Everything in this truck's lift hangs from one piece across the top of the mast. 20 a year.

Datum: the lift screw's axis, on the uprights' top ends; x toward the motor, y rearward.
- Uprights: 50 x 100 mm solid steel, x ±195, y -32 to 68. M12 threads at y 4 and 50, 10 mm dowels at y 27.
- Load cell, below: 146 mm, 90 mm pilot, eight M8 on a 128 mm circle. It pulls down with 12 kN.
- Motor plate, on top: 128 x 124 mm at x 328, M8 screws on 88 x 92. A 90 mm gearbox hangs through and moves ±4 mm along x.
- Tensioner, on top: M6 at x 245, y ±18.
- Belt cover, on top: x -90 to 398, y -75 to 85; M6 posts at x 110 and 220.
- Rubber stops below, M6, at x ±195, y -83.5.
- Cable carrier: a face looking along -x at x -227, M5 screws at y 188 and 202, 10 mm up.

It works in dust. The head must come off and go back true.

All the interfaces but the cable carrier's lie on two parallel faces, so one flat plate serves them: 20 mm S355, laser-cut, then bored and tapped.

The 12 kN hangs midway between uprights 390 mm apart. Taken as a beam with free ends, the plate sees 6 kN x (195 - 42) mm = 0.92 kN m. At the bore 160 - 90 = 70 mm of width remains, which gives about 200 MPa. S355 carries that, and the bolted cell stiffens the spot.

The outline follows the jobs. A rectangle under the belt cover closes it from below and carries the motor. Two tabs reach forward to the rubber stops, and a narrow arm reaches back to the cable carrier, whose M5 threads are in the plate's edge.

The gearbox passes through a 104 x 94 mm slot, which leaves room for belt tensioning. Dowels bring the head back to the same place, and the M12 screws are countersunk flush.

CAD program (CadQuery, mm):

```python
"""Mast head. The lift screw's axis is at x = 0, y = SCREW_Y; z = 0 is the underside, on the uprights' top ends."""

import cadquery as cq

PITCH = {3: 0.5, 4: 0.7, 5: 0.8, 6: 1, 8: 1.25, 10: 1.5, 12: 1.75, 20: 2.5}  # ISO 261, coarse
CLEAR = {3: 3.4, 4: 4.5, 5: 5.5, 6: 6.6, 8: 9, 10: 11, 12: 13.5}  # ISO 273, medium
SUNK_HEAD = 2.24  # ISO 10642: head over thread
LEAD_IN = 0.5  # chamfer at the mouth of every seat
DOWEL_D, DOWEL_L = 10, 24  # ISO 2338
GEAR_90 = (90, 60, 75, 6, 20)
BLOCK_H = 45
SEAT = 2
BLOCK_SINK = 1.5
PLATE = 20
MAST_X, MAST_Y, UPRIGHT_W, UPRIGHT_D = 195, 988, 50, 100
MAST_SCREW_Y, MAST_DOWEL_Y = (36, 82), 59  # from the upright's front
SCREW_Y = 1020
LOAD_SENSOR_PCD = 128
LOAD_SENSOR_PILOT = 90
BELT_PITCH = 8
BELT_TEETH = 110
PULLEY_TEETH = 28
MOTOR_X = (BELT_TEETH - PULLEY_TEETH) * BELT_PITCH / 2
SLIDE_SCREWS = (88, 92)
JACK_X = 245
JACK_HOLES = 36
GUARD_X = (-90, 398)
GUARD_Y = (945, 1105)
GUARD_POSTS = (110, 220)
CARRIER_W = 40
CARRIER_HOLES = 14
LIFT_CARRIER = (-247, 1215, 505, 55)  # x, y of the fixed run, z of the bend's centre, its radius
BACK_Y = MAST_Y + SEAT - BLOCK_H + BLOCK_SINK - PLATE  # front of the lift carriage's two back plates, whose middle meets the rubber stops


def area(u0, u1, v0, v1, radius=0):
    """A rectangular plate between limits."""
    plate = cq.Workplane("XY").center((u0 + u1) / 2, (v0 + v1) / 2).rect(u1 - u0, v1 - v0).extrude(PLATE)
    return plate.edges("|Z").fillet(radius) if radius else plate


MAST_SCREWS = [(s * MAST_X, MAST_Y + y) for s in (-1, 1) for y in MAST_SCREW_Y]
MAST_DOWELS = [(s * MAST_X, MAST_Y + MAST_DOWEL_Y) for s in (-1, 1)]
MAST_BUFFERS = [(s * MAST_X, BACK_Y + PLATE / 2) for s in (-1, 1)]

seat, y = LIFT_CARRIER[0] + CARRIER_W / 2, LIFT_CARRIER[1]
outer = MAST_X + UPRIGHT_W / 2

# The outline over the uprights, with the tabs for the rubber stops
head = area(-outer, outer, SCREW_Y - 58, MAST_Y + UPRIGHT_D)
for u, v in MAST_BUFFERS:
    head = head.union(area(u - UPRIGHT_W / 2, u + UPRIGHT_W / 2, v - 15, SCREW_Y, 8))
head = head.union(area(*GUARD_X, *GUARD_Y, 4))
head = head.union(area(seat, seat + 35, MAST_Y + UPRIGHT_D - 10, y + 18, 4))  # arm for the cable carrier

# Motor: slot for the gear and its slide screws
head = (
    head.faces(">Z")
    .workplane(origin=(MOTOR_X, SCREW_Y, 0))
    .slot2D(GEAR_90[0] + 14, GEAR_90[0] + 4)
    .cutThruAll()
    .faces(">Z")
    .workplane(origin=(MOTOR_X, SCREW_Y, 0))
    .rarray(*SLIDE_SCREWS, 2, 2)
    .hole(8)
)

# Load sensor screws, guard posts and jack
head = (
    head.faces(">Z")
    .workplane(origin=(0, SCREW_Y, 0))
    .polarArray(LOAD_SENSOR_PCD / 2, 22.5, 360, 8)
    .hole(8)
    .pushPoints([(x, 0) for x in GUARD_POSTS] + [(JACK_X, -JACK_HOLES / 2), (JACK_X, JACK_HOLES / 2)])
    .hole(6)
)

# Rubber stops, and countersunk screws into the uprights
head = (
    head.faces(">Z")
    .workplane(origin=(0, 0, 0))
    .pushPoints(MAST_BUFFERS)
    .hole(6)
    .pushPoints(MAST_SCREWS)
    .cskHole(CLEAR[12], SUNK_HEAD * 12, 90)
)

# Seats in the underside, with their lead-ins
underside = cq.Workplane(cq.Plane(origin=(0, 0, 0), xDir=(-1, 0, 0), normal=(0, 0, -1)))
head = (
    head.copyWorkplane(underside)
    .pushPoints([(0, SCREW_Y)])
    .cskHole(LOAD_SENSOR_PILOT, LOAD_SENSOR_PILOT + 2 * LEAD_IN, 90)
    .pushPoints(MAST_DOWELS)
    .cskHole(DOWEL_D, DOWEL_D + 2 * LEAD_IN, 90, DOWEL_L / 2 + 1)
)

# Blind M5 threads for the cable carrier, drilled three pitches deeper
arm_side = cq.Workplane(cq.Plane(origin=(seat, y, PLATE / 2), xDir=(0, 1, 0), normal=(-1, 0, 0)))
carrier_screws = [(-CARRIER_HOLES / 2, 0), (CARRIER_HOLES / 2, 0)]
head = (
    head.copyWorkplane(arm_side)
    .pushPoints(carrier_screws)
    .hole(5, 12)
    .pushPoints(carrier_screws)
    .hole(5 - PITCH[5], 12 + 3 * PITCH[5])
)

result = head
```
